The suction hose of a pool cleaner must turn freely on top of the machine. This piece is the rotating hose connection. Heights are from the top of the washer it turns on.

- Washer: 46 mm outside, 32.7 mm inside.
- A ring comes up from below through the washer and snaps in. Its spigot is 31 mm across; its hook is 31.9 mm across, with the underside at 2.45 mm and the top at 5.45 mm.
- Hose end: a tapered socket, 39 mm at the mouth, narrowing by 0.029 mm on the radius for each millimetre. The mouth should stop about 20 mm up, with at least 30 mm of grip.
- Debris of 12 mm and a flow of 6 m³/h pass through.
- Suction of 34 kPa presses it on the washer with up to 57 N while it turns.
- Pool chemicals, sun, sand. We need 40,000 a year.

It has to turn under load without grease, so it is acetal, moulded with the parting line under the flange.

The outside tapers from 40 mm just above the flange to 37 mm at the top, at the socket's own slope. The 39 mm mouth then wedges about 20 mm up. The cone is 56 mm high, which leaves some 35 mm of grip, and suction draws the joint tighter.

The flange is as wide as the washer, 46 mm, to spread the 57 N. Inside its foot, a ledge 2.4 mm high narrows the bore to 31.1 mm. The ring's hook snaps over it with 0.4 mm of overlap a side and 0.05 mm of play in height. Above the ledge the bore opens from 32.8 to 34 mm, so the core draws upward and debris meets no further step.

CAD program (build123d, mm):

```python
"""Swivel cone. z = 0 is the face that turns on the washer."""

from build123d import *

WALL = 2.4
SPIGOT_D = 31
SWIVEL_FLANGE_D = 46
CONE_D, CONE_TOP_D, CONE_L = 40, 37, 56

top, base, hole = CONE_TOP_D / 2, CONE_D / 2, SPIGOT_D / 2 + 0.05
with BuildPart() as cone:
    with BuildSketch(Plane.XZ):
        Polygon((hole + 0.4, 0), (SWIVEL_FLANGE_D / 2, 0), (SWIVEL_FLANGE_D / 2 - 0.05, 2.2), (base + 0.3, 2.5), (base, 3.5), (top, CONE_L - 0.6), (top - 0.5, CONE_L), (top - 1.5, CONE_L),
                (top - 2.1, WALL), (hole, WALL), (hole, 1), align=None)
    revolve(axis=Axis.Z)

result = cone.part
```
